- The outboard toothed plate of a track sprocket; it drives one row of the belt's lugs.
- Datum: the sprocket's axis.
- Belt: ten lugs to a turn. Its inner surface runs at a radius of 88.3 mm. The lugs are 24 mm high and 30.6 mm thick at the belt, with flanks leaning 30°. They swing in and out as the belt bends.
- Ten cross plates carry it from the inboard side. Their tabs, 8 mm radially by 4.76 mm, sit at a radius of 50 mm, each in line with a lug.
- The shaft's M12 nut and its 24 mm washer are fitted through it with a socket.
- Load: 325 N of pull, at worst on one tooth.
- Works in mud and grit.
- 600 a year.

The lugs meet this plate over a short width only, so a flat star can drive them. Laser cutting gives the tooth form free of tooling, in 4.76 mm S235.

The rim lies at 88.3 mm, where the belt's inner surface runs. Each pocket opens with the lug's own 30° flanks and 0.4 mm of play a side, so the drive spreads over a flank and not an edge. Deeper in, the pocket is 23 mm wide and reaches down to a radius of 62.5 mm. That clears the lug's tip by 1.8 mm and leaves it room to swing. Tooth corners are rounded by 2 mm to spare the rubber.

Between pockets a tooth is 22.7 mm wide at its root. There 325 N gives about 14 MPa.

The 74 mm opening passes nut, washer and socket, and leaves 8.9 mm of metal inside the slots for the tabs.

CAD program (FreeCAD, mm):

```python
"""Outer star."""

from math import hypot, pi, radians, tan
import FreeCAD as App
import Part
from FreeCAD import Vector

PLATE = 4.76
PITCH = 58
BELT_IN = 4
LUG_H, LUG_PEAK, LUG_FOOT, LUG_RIDGE, LUG_FLANK = 24, 19, 58, 6.4, tan(radians(30))
LUG_SQUARE = 24  # up to here from the middle the flanks lie square across the belt, for the sprocket
LUG_RISE = LUG_H / (LUG_FOOT - LUG_PEAK)
LUG_ROOT = LUG_RIDGE / 2 + LUG_FLANK * LUG_RISE * (LUG_FOOT - LUG_SQUARE)  # half the thickness on the belt
TEETH = 10
SPROCKET_R = TEETH * PITCH / (2 * pi)
TAB_PLAY = 0.25  # of laser-cut tabs in their slots
STAR_R = SPROCKET_R - BELT_IN
STAR_OPENING = 74
POCKET_R, POCKET_AT, POCKET_PLAY, TOOTH_EDGE = 11.5, 74, 0.4, 2  # the play is on each flank of a lug
GUIDE_FROM = 44
GUIDE_BAR = 12
GUIDE_TAB = 8
GUIDE_AT = GUIDE_FROM + GUIDE_BAR / 2
hole = STAR_OPENING


def around(shape):
    """Copies of the shape, one for each tooth."""
    return [shape.rotated(Vector(0, 0, 0), Vector(0, 0, 1), i * 360 / TEETH) for i in range(TEETH)]


# the flanks of the mouth start where they meet the straight sides of the pocket
flank_depth = (LUG_ROOT + POCKET_PLAY - POCKET_R) / LUG_FLANK
mouth = [(STAR_R - depth, LUG_ROOT + POCKET_PLAY - LUG_FLANK * depth) for depth in (flank_depth, -2)]
side = [(POCKET_AT, POCKET_R)] + mouth
points = [Vector(x, -y, 0) for x, y in side] + [Vector(x, y, 0) for x, y in reversed(side)]
floor = Part.Arc(points[-1], Vector(POCKET_AT - POCKET_R, 0, 0), points[0]).toShape()
pocket = Part.Face(Part.Wire(Part.makePolygon(points).Edges + [floor])).extrude(Vector(0, 0, PLATE))

plate = Part.makeCylinder(STAR_R, PLATE).cut(around(pocket))

# upright edges at the mouths of the pockets
edges = [
    e for e in plate.Edges
    if abs(e.CenterOfMass.z - PLATE / 2) < 0.01
    and hypot(e.CenterOfMass.x, e.CenterOfMass.y) > POCKET_AT + POCKET_R / 2
]
plate = plate.makeFillet(TOOTH_EDGE, edges)

length, width = GUIDE_TAB + TAB_PLAY, PLATE + TAB_PLAY
slot = Part.makeBox(length, width, PLATE, Vector(GUIDE_AT - length / 2, -width / 2, 0))
plate = plate.cut(around(slot) + [Part.makeCylinder(hole / 2, PLATE)])

result = plate
Part.show(result)
```
